This tray carries the control board of a sputtering supply over its power parts, and lifts out for service.

- Datum: tray centre in plan, +y to the rear, in mm.
- It drops over M5 studs at (±136.5, ±152.5), on hexagonal posts 10 mm across flats. Spacers clamp it from above.
- Between x = −25 and 38, a strap lies 6 mm below its underside.
- Control board, 250 × 150 mm and 0.3 kg, centred at (0, 65.5): M3 fixings at x = 0 and ±120, y = 5.5 and 125.5. They also earth the board.
- Switch bracket: M3 at (−116.5, −32.4) and (−96.5, −32.4).
- A technician must reach screws below the tray at (92.5, −72.5), (122.5, −72.5), (122.5, −42.5) and (122.5, −102.5), and move a 44 mm bar between them.
- Case opening to x = 152, fans at y = 235.
- Transport knocks of 3 g.
- 300 a year, in a sheet-metal shop.

A 2 mm sheet of 5052, laser-cut and folded twice, suits a sheet-metal shop at 300 a year, and unpainted metal under the fixings earths the board.

The tray measures 301 × 333 mm. The stud holes are 5.5 mm, so it drops over four M5 studs without binding. They lie 14 mm in from the edges. The bends start 10 mm from the hole centres, which clears the posts' corners at 5.8 mm.

Both long sides fold down to 14 mm overall. A flat sheet this wide has a second moment of 301 × 2³ / 12 = 200 mm⁴, and the flanges raise it more than tenfold. Between them the sheet still bends. With the tray's own 0.5 kg, 3 g makes 24 N. Beside the window 233 × 2³ / 12 = 155 mm⁴ carries it and sags by about 5 × 24 × 301³ / (384 × 70,000 × 155) = 0.8 mm, against 6 mm to the strap.

The window is 80 × 100 mm. Every bar screw lies at least 16 mm inside its edge, and it ends 13 mm short of the control board.

The eight M3 fixings are pressed into 4.2 mm holes, so no loose nuts are needed underneath.

The part in FreeCAD (millimetres):

```python
"""Logic tray."""

import FreeCAD as App
import Part
from FreeCAD import Vector

SHEET_T = 2
CLEAR = {3: 3.4, 4: 4.5, 5: 5.5, 6: 6.6}
CLINCH_HOLE = {3: 4.2, 4: 5.4}
TAP_AT = (152, 230)
POST_XS = (-93, 180)
POST_YS = (150, 455)
TRAY_RIM = 14
TRAY_FLANGE = 14
TAP_WINDOW_AT, TAP_WINDOW = (TAP_AT[0] - 10, TAP_AT[1]), (80, 100)
STRIKER_AT = (-45, 250)
SWITCH_T = 10.3
SWITCH_TAB_X = 18
CARRIER_AT = (STRIKER_AT[0] - SWITCH_TAB_X, STRIKER_AT[1] + SWITCH_T / 2)
CARRIER_HOLES = [(-10, 15), (10, 15)]
LOGIC_Y = 368
LOGIC_SIZE = (250, 150)


def grid(dx, dy, nx=2, ny=2, at=(0, 0)):
    return [(at[0] + (i - (nx - 1) / 2) * dx, at[1] + (j - (ny - 1) / 2) * dy) for j in range(ny) for i in range(nx)]


def shift(points, dx, dy):
    return [(x + dx, y + dy) for x, y in points]


CARRIER_SCREWS = shift(CARRIER_HOLES, *CARRIER_AT)
TRAY_X, TRAY_Y, POST_SPAN = sum(POST_XS) / 2, sum(POST_YS) / 2, (POST_XS[1] - POST_XS[0], POST_YS[1] - POST_YS[0])
LOGIC_HOLES = grid(LOGIC_SIZE[0] / 2 - 5, LOGIC_SIZE[1] - 30, 3, 2)


def block(length, width, height, radius, top):
    """A box along y, hanging down from z = top, with its two long top edges rounded."""
    box = Part.makeBox(width, length, height, Vector(-width / 2, -length / 2, top - height))
    edges = [e for e in box.Edges if abs(e.CenterOfMass.z - top) < 1e-6 and abs(e.CenterOfMass.y) < 1e-6]
    return box.makeFillet(radius, edges)


def channel(t, length, width, leg):
    """A sheet along y, folded down at both sides with an inside radius of t."""
    outside = block(length, width, leg, 2 * t, 0)
    inside = block(length + 2, width - 2 * t, leg, t, -t)
    return outside.cut(inside)


def hole(x, y, diameter):
    return Part.makeCylinder(diameter / 2, 3 * SHEET_T, Vector(x, y, -2 * SHEET_T))


tray = channel(SHEET_T, POST_SPAN[1] + 2 * TRAY_RIM, POST_SPAN[0] + 2 * TRAY_RIM, TRAY_FLANGE)

cutters = [hole(x, y, CLEAR[5]) for x, y in grid(*POST_SPAN)]
for x, y in shift(LOGIC_HOLES, 0, LOGIC_Y - TRAY_Y) + shift(CARRIER_SCREWS, -TRAY_X, -TRAY_Y):
    cutters.append(hole(x, y, CLINCH_HOLE[3]))

# the tap bar is moved through this window
x, y = TAP_WINDOW_AT[0] - TRAY_X, TAP_WINDOW_AT[1] - TRAY_Y
corner = Vector(x - TAP_WINDOW[0] / 2, y - TAP_WINDOW[1] / 2, -2 * SHEET_T)
window = Part.makeBox(*TAP_WINDOW, 3 * SHEET_T, corner)
upright = [e for e in window.Edges if abs(e.CenterOfMass.z + SHEET_T / 2) < 1e-6]
cutters.append(window.makeFillet(6, upright))

result = tray.cut(cutters).removeSplitter()
Part.show(result)
```
